- The weather cover over a work vehicle's frame and wiring, ten a year.
- Datum: the vehicle's middle, at the top of the frame's cross beams, which reach 245 mm either side. The cover rests on them.
- Within 125 mm of the centre line, wiring needs 40 mm above the beams.
- Two load rails stand above. Their eight bolts lie 218 mm either side, at 250 and 750 mm fore and aft. Each has an 18 mm spacer nose that must stand on the beam itself.
- Four M6 screws enter tabs sloped at 45°, 272 mm either side, 13 mm below the beam tops, 435 mm fore and aft.
- An aerial with an M12 stud sits on the centre line, 805 mm aft.
- End panels stand 1740 mm apart.
- Sun, rain, 30 °C swings either way.

The rails' load bypasses the cover, so 3 mm ASA is enough. It is one sheet, laser cut and bent hot along eight straight lines, which needs no mould.

The flat shoulders lie on the beams. Between them a raised centre gives the wiring 48 mm, and the outer edges turn down at 45° on to the tabs as skirts. The bends also stiffen the long sheet.

Heat sets the hole sizes. ASA grows about 0.095 mm per metre and degree, so 30 °C moves the farthest rail holes by 0.75 × 0.095 × 30 = 2.1 mm. Holes of 23 mm round the 18 mm noses allow 2.5 mm. At the skirts the movement is 1.2 mm, and 9 mm holes round M6 screws allow 1.5 mm.

A sheet of 1740 mm would meet the end panels without a gap. At 30 °C more it would grow by 1.74 × 0.095 × 30 = 5.0 mm and jam against them. So the sheet stops 3 mm short of each panel, which makes it 1734 mm long and leaves 0.5 mm at each end on the hottest day. In the cold each gap opens to 5.5 mm, and the first units must show that the rain let in there is harmless.

The part in CadQuery (millimetres):

```python
"""Deck. The origin is the vehicle's middle on the ground, 749 mm below the beam tops; +y points aft."""

import cadquery as cq

WHEELBASE = 1270
MIDDLE = WHEELBASE / 2
PIVOT_Y = 115
TUBE = 30
UPPER_Z = 704
UPRIGHT_Y = -220
FRAME_TOP = UPPER_Z + TUBE / 2
NOSE_Y = UPRIGHT_Y - TUBE / 2
MID_POST_Y = 385
SKIN = 3
DECK_Z, SHOULDER_Z = 800, FRAME_TOP + TUBE + SKIN
DECK_EDGE = [(133, DECK_Z), (155, 778), (157, SHOULDER_Z), (260, SHOULDER_Z), (288, 724)]
DECK_SCREW = (274, 738)
DECK_SCREW_Y = 200
PUCK_Y = 1440
RAIL_X = 218
RAIL_BOLT_Y = (-PIVOT_Y, MID_POST_Y, WHEELBASE - MID_POST_Y, WHEELBASE + PIVOT_Y)
DECK_HOLE = 23
DECK_GAP = 3  # to each end panel, for the sheet's growth in the heat
CLEAR = {2.5: 2.9, 3: 3.4, 4: 4.5, 5: 5.5, 6: 6.6, 8: 9, 10: 11, 12: 13.5, 16: 17.5}
Z = cq.Vector(0, 0, 1)


def both_sides(points):
    """A symmetric outline from its +x half."""
    return [*points, *[(-p[0], *p[1:]) for p in reversed(points)]]


def inset(points, by):
    """The line that runs at a distance on the right of a polyline."""
    points, out = [cq.Vector(*p) for p in points], []
    for k, p in enumerate(points):
        before = p - points[k - 1] if k else points[1] - p
        after = points[k + 1] - p if k < len(points) - 1 else before
        a, b = before.normalized().cross(Z), after.normalized().cross(Z)
        q = p + (a + b) * (by / (1 + a.dot(b)))
        out.append((q.x, q.y))
    return out


def along_y(corners):
    """A test for the edges that run along y through the corners of a section."""
    places = [cq.Vector(x, 0, z) for x, z in corners]
    return lambda edge: any((edge.Center() - place).Length < 0.01 for place in places)


def band(points, thickness, radius, half_length):
    """The bent sheet that lies on the right of a polyline."""
    corners = [cq.Vector(*p) for p in points]
    right = [(b - a).cross(c - b).z < 0 for a, b, c in zip(corners, corners[1:], corners[2:])]
    other = inset(points, thickness)
    bends = list(zip(points[1:-1], other[1:-1], right))
    outside = [face if turn else back for face, back, turn in bends]
    inside = [back if turn else face for face, back, turn in bends]
    return (
        cq.Workplane("XZ", origin=(0, half_length, 0))
        .polyline(points + other[::-1])
        .close()
        .extrude(2 * half_length)
        .edges("|Y")
        .filter(along_y(outside))
        .fillet(radius + thickness)
        .edges("|Y")
        .filter(along_y(inside))
        .fillet(radius)
    )


deck = band(both_sides(DECK_EDGE[::-1])[::-1], SKIN, 5, MIDDLE - NOSE_Y - DECK_GAP)

rail_holes = (
    cq.Workplane("XY")
    .pushPoints([(side * RAIL_X, y - MIDDLE) for side in (-1, 1) for y in RAIL_BOLT_Y])
    .circle(DECK_HOLE / 2)
    .extrude(2 * DECK_Z)
)

screw_y = MIDDLE - DECK_SCREW_Y
screw_holes = (
    cq.Workplane(cq.Plane(origin=(DECK_SCREW[0], 0, DECK_SCREW[1]), xDir=(0, 1, 0), normal=(1, 0, 1)))
    .workplane(offset=1)
    .pushPoints([(-screw_y, 0), (screw_y, 0)])
    .circle(CLEAR[8] / 2)  # room to expand
    .extrude(-10)
)

puck_hole = cq.Workplane("XY").center(0, PUCK_Y - MIDDLE).circle(CLEAR[12] / 2).extrude(2 * DECK_Z)

result = deck.cut(rail_holes).cut(screw_holes).cut(screw_holes.mirror("YZ")).cut(puck_hole)
```
